- Holds a cocktail shaker on a robot's wrist and carries its lid's hinge.
- Datum: the back plate's face z = 0, the cup's closed end y = 0, middle x = 0.
- Cup: 77.4 mm across, 136 long, axis at z 70. It slides in along y, and a screw from behind presses it forward. A 12.7 mm rail runs down its back.
- Back plate: 84 mm wide, M4 screws from behind at (±31.5, 25) and (±31.5, 72). Other screw heads and weld nuts stand on its face, out to x ±20.3.
- Shaker top: 84 mm across, flared to 85.5 at its edge, from y 121.5 on; it must turn freely.
- Lid shaft: 10 mm, across x at y 162, z 12, in flanged bushes of 12 mm outside with their flanges at x ±42.
- Lid crank: on the shaft's end at -x. Its pin, 9 mm across, reaches in under the hinge and swings below the shaft from y 150.6, z -3.2 to y 177.2, z 0.6.
- A hand may push with 100 N from the side.
- Washed daily. 600 a year.

The jacket has to wrap a round cup and end in two flat ears, which one bent sheet does without a seam in front. I laser cut it from 2.28 mm stainless 304, bend the two lips and roll the front to a 42 mm outside radius. That leaves 1 mm round the cup, and the screw behind presses it against the rolled front.

The lips turn inward and carry weld nuts, so the screws go in from behind. They leave 48 mm open between them for the screw heads and weld nuts on the back plate.

The body is 120 mm long and stops short of the shaker's top. Beside the top, flat ears run on to y 173 with reamed 12 mm holes for the bushes. A side push of 100 N at the shaft bends an ear's 35 mm wide root to under 140 MPa. The same push on the body, taken by one side over half its length, gives about 130 MPa where the lip begins. Both are below the steel's yield of about 205.

CAD program (FreeCAD, mm):

```python
"""Shaker jacket."""

import FreeCAD as App
import Part
from FreeCAD import Vector
import math


def both(*points):
    """The points and their mirror images in the first coordinate."""
    return [(side * a, b) for a, b in points for side in (1, -1)]


JACKET_T, JACKET_R, JACKET_LENGTH, JACKET_LIP, SHAKER_Z = 2.28, 42, 120, 18, 70
JACKET_NOTCH = [(JACKET_LENGTH, 42, 0), (108, 42, 3), (108, 66, 3), (JACKET_LENGTH, 66, 2)]
JACKET_SCREWS, WELD_NUT = both((31.5, 25), (31.5, 72)), {4: (9, 3.5, 6), 6: (11, 5, 8), 10: (17, 8, 12.5)}  # DIN 929: flats, height, hole
CUP_PLAY = 1
JACKET_Z = SHAKER_Z - CUP_PLAY
HINGE = (162, 12)
HINGE_D = 10


def outline(corners):
    """A face in XY through corners (a, b, radius), rounded where they have a radius."""
    arcs, edges = [], []
    for before, corner, after in zip([corners[-1], *corners], corners, [*corners[1:], corners[0]]):
        p, r = Vector(corner[0], corner[1], 0), corner[2]
        if not r:
            arcs.append((p, p, p, 0))
            continue
        u = (Vector(before[0], before[1], 0) - p).normalize()
        v = (Vector(after[0], after[1], 0) - p).normalize()
        half = u.getAngle(v) / 2
        leg = r / math.tan(half)
        middle = p + (u + v).normalize() * (r / math.sin(half) - r)
        arcs.append((p + u * leg, middle, p + v * leg, r))
    for (start, middle, end, r), following in zip(arcs, arcs[1:] + arcs[:1]):
        if r:
            edges.append(Part.Arc(start, middle, end).toShape())
        if (following[0] - end).Length > 1e-6:
            edges.append(Part.LineSegment(end, following[0]).toShape())
    return Part.Face(Part.Wire(edges))


JACKET_HEEL = 2 * JACKET_T + 0.1  # the outside radius of the lips' bends
JACKET_EAR = [(JACKET_LENGTH, 6.5, 0), (HINGE[0] + 11, HINGE[1] - 12, 9), (HINGE[0] + 11, HINGE[1] + 9, 8), (HINGE[0] - 13, 35, 10)]

# Lip, with its free corners rounded
lip_start, lip_end = JACKET_R - JACKET_LIP, JACKET_R - JACKET_HEEL
lip = outline([(lip_start, 0, 2), (lip_end, 0, 0), (lip_end, JACKET_LENGTH, 0), (lip_start, JACKET_LENGTH, 2)])
lip = lip.extrude(Vector(0, 0, JACKET_T))

# Flat side with the notch and the hinge ear, drawn in YZ
side = outline([
    (0, JACKET_HEEL, 0), (JACKET_LENGTH, JACKET_HEEL, 0),
    *JACKET_EAR, *JACKET_NOTCH,
    (JACKET_LENGTH, JACKET_Z, 0), (0, JACKET_Z, 0)])
side.Placement = App.Placement(Vector(JACKET_R - JACKET_T, 0, 0), App.Rotation(Vector(1, 1, 1), 120))
side = side.extrude(Vector(JACKET_T, 0, 0))

# Bend between lip and side, and the half round top
strip = outline([
    (JACKET_R - JACKET_T, 0, 0), (JACKET_R, 0, 0),
    (JACKET_R, JACKET_LENGTH, 0), (JACKET_R - JACKET_T, JACKET_LENGTH, 0)])
bend = strip.translated(Vector(0, 0, JACKET_HEEL)).revolve(Vector(lip_end, 0, JACKET_HEEL), Vector(0, 1, 0), 90)
roll = strip.translated(Vector(0, 0, JACKET_Z)).revolve(Vector(0, 0, JACKET_Z), Vector(0, -1, 0), 180)

half = [lip, bend, side]
other_half = [s.mirror(Vector(0, 0, 0), Vector(1, 0, 0)) for s in half]
jacket = roll.multiFuse(half + other_half).removeSplitter()

# weld nuts
for x, y in JACKET_SCREWS:
    jacket = jacket.cut(Part.makeCylinder(WELD_NUT[4][2] / 2, JACKET_T, Vector(x, y, 0)))

# far bush and near bush
jacket = jacket.cut(Part.makeCylinder((HINGE_D + 2) / 2, 2 * JACKET_R, Vector(-JACKET_R, *HINGE), Vector(1, 0, 0)))

result = jacket
Part.show(result)
```
